We need a small upright rib inside a quadcopter frame. It stops the arm spacer from shifting sideways on the bottom plate during assembly, and props the rear deck just behind the arm clamp.

Take x from the frame's centre, nose positive; the rib stands on y = 0.

- The bottom plate is 2.5 mm thick and ends at x = -27.5. It has a slot 5.96 mm long and 2.1 mm wide, centred at x = -19.5.
- The deck's underside is 6.0 mm above the bottom plate.
- The spacer has a slit 2.1 mm wide, open to the rear, from x = -15.25 to x = -10.
- Screws squeeze deck and spacer together ahead of about x = -21. The rib must never hold that clamp open.

It has to stay in place while the frame is turned about, before the deck goes on. Yearly need: 5,000.

A 2 mm sheet fits both 2.1 mm openings, so the rib is routed from 2 mm carbon laminate.

It is 16 mm long, from x = -27.5 to -11.5. Its nose therefore stands 3.75 mm inside the spacer's slit and stops 1.5 mm short of the end.

The tab below is 6.0 mm long in a 5.96 mm slot, a light press that holds the rib without glue or screws. It is 2.5 mm deep, flush with the plate's underside, with 0.3 mm chamfers to start it. Round 1.8 mm reliefs at its root let the shoulders sit flat.

The top edge does two jobs. The rear 4 mm are the full 6.0 mm high and carry the deck. From there the edge falls to 5.6 mm at the nose, so it stays clear where the screws pull the deck down.

CAD program (CadQuery, mm):

```python
"""Brace. Lying flat: x forward from its middle, which stands at x = -19.5 in the frame, and y up from the bottom plate's top face. Its nose stands in the spacer's rear slit, and the deck lies on its tail."""

import cadquery as cq

PLATE_T = 2.0
BOTTOM_T = 2.5
ARM_T = 6.0
LEAD_IN = 0.3  # chamfers on the tab's end
RELIEF_D = 1.8  # corner reliefs are wide enough for the one cutter that routs the whole plate
BRACE_L = 16.0
BRACE_TAB = 6.0
BRACE_PAD = 4.0  # the length that bears on the deck, behind the clamp
BRACE_DROP = 0.4  # from there the edge falls to the nose, so that it never holds the clamp open


def tab(length, height):
    """A tab that stands on y = 0, and the reliefs at its root."""
    tongue = (
        cq.Workplane("XY")
        .box(length, height, PLATE_T, centered=(True, False, False))
        .edges("|Z and >Y")
        .chamfer(LEAD_IN)
    )
    reliefs = (
        cq.Workplane("XY")
        .rarray(length + RELIEF_D, 1, 2, 1)
        .circle(RELIEF_D / 2)
        .extrude(PLATE_T)
    )
    return tongue, reliefs


tail, nose = -BRACE_L / 2, BRACE_L / 2
tongue, reliefs = tab(BRACE_TAB, BOTTOM_T)
brace = (
    cq.Workplane("XY")
    .polyline([(tail, 0), (nose, 0), (nose, ARM_T - BRACE_DROP), (tail + BRACE_PAD, ARM_T), (tail, ARM_T)])
    .close()
    .extrude(PLATE_T)
    .cut(reliefs)
    .union(tongue.rotate((0, 0, 0), (0, 0, 1), 180))
)

result = brace
```
